Where a robot finger joins the palm, a servo swings it through ±80°, and this part is the second bearing, on the servo's back. With that back as datum, the servo has a recess 8 mm across and 2.5 mm deep, and in its floor a plain 2.4 mm hole, 5 mm deep, for a 3 mm screw. The palm's printed plate lies from 4.5 to 7.5 mm above the datum, with a 5.2 mm hole on the axis, chamfered 0.4 mm on the servo's side. The part must hold the plate both ways along the axis yet turn freely in it, under 35 N sideways. A bracket leaves a 16 mm circle free round the axis. Each hand takes six, one of them at a station without a servo, so thirty are made a year.

Thirty small round parts suit a lathe. Aluminium makes a smooth, light journal for a greased plastic hole.

A 7.95 mm pilot, 2 mm long, centres the pivot in the servo and stops short of the recess floor, so the 12 mm body seats on the servo's back. The body is 4.3 mm long and ends 0.2 mm below the plate as a shoulder. The 5 mm journal goes on to 7.7 mm, 0.2 mm above the plate. A washer under the screw's head therefore clamps the journal and not the plate, and the plate is held with 0.4 mm of play in all.

The 3.2 mm bore leaves a 0.9 mm wall in the journal. The bearing pressure stays under 3 MPa: 35 N over 5 mm by the 2.5 mm between the hole's chamfer and the journal's is 2.8 MPa. Journal, body and bore are turned in one chucking, so they run true to each other.

The model, in build123d:

```python
"""Root pivot. Screwed to the back of a spread servo. Its greased journal runs in the upper plate, which its shoulder and the screw's washer hold between them."""

from build123d import *

PLATE_T = 3
PLATE_GAP = 32
INNER, OUTER = PLATE_GAP / 2, PLATE_GAP / 2 + PLATE_T
SERVO_Y = 11.5
SEAT_D = 8
SEAT_L = 2.5
IDLER_PILOT_D, IDLER_PILOT_L = SEAT_D - 0.05, SEAT_L - 0.5
PIVOT_D = 12
PIVOT_JOURNAL_D = 5
PIVOT_END_PLAY = 0.2
PIVOT_BODY_L, PIVOT_L = INNER - SERVO_Y - PIVOT_END_PLAY, OUTER - SERVO_Y + PIVOT_END_PLAY
PIVOT_WASHER = (7, 3.2, 0.5)  # ISO 7089 M3
UP = (Align.CENTER, Align.CENTER, Align.MIN)
DOWN = (Align.CENTER, Align.CENTER, Align.MAX)

with BuildPart() as pivot:
    Cylinder(IDLER_PILOT_D / 2, IDLER_PILOT_L, align=DOWN)
    Cylinder(PIVOT_D / 2, PIVOT_BODY_L, align=UP)
    Cylinder(PIVOT_JOURNAL_D / 2, PIVOT_L, align=UP)
    chamfer(pivot.edges().group_by(Axis.Z)[0] + pivot.edges().group_by(Axis.Z)[-1], 0.3)
    Hole(PIVOT_WASHER[1] / 2)

result = pivot.part
```
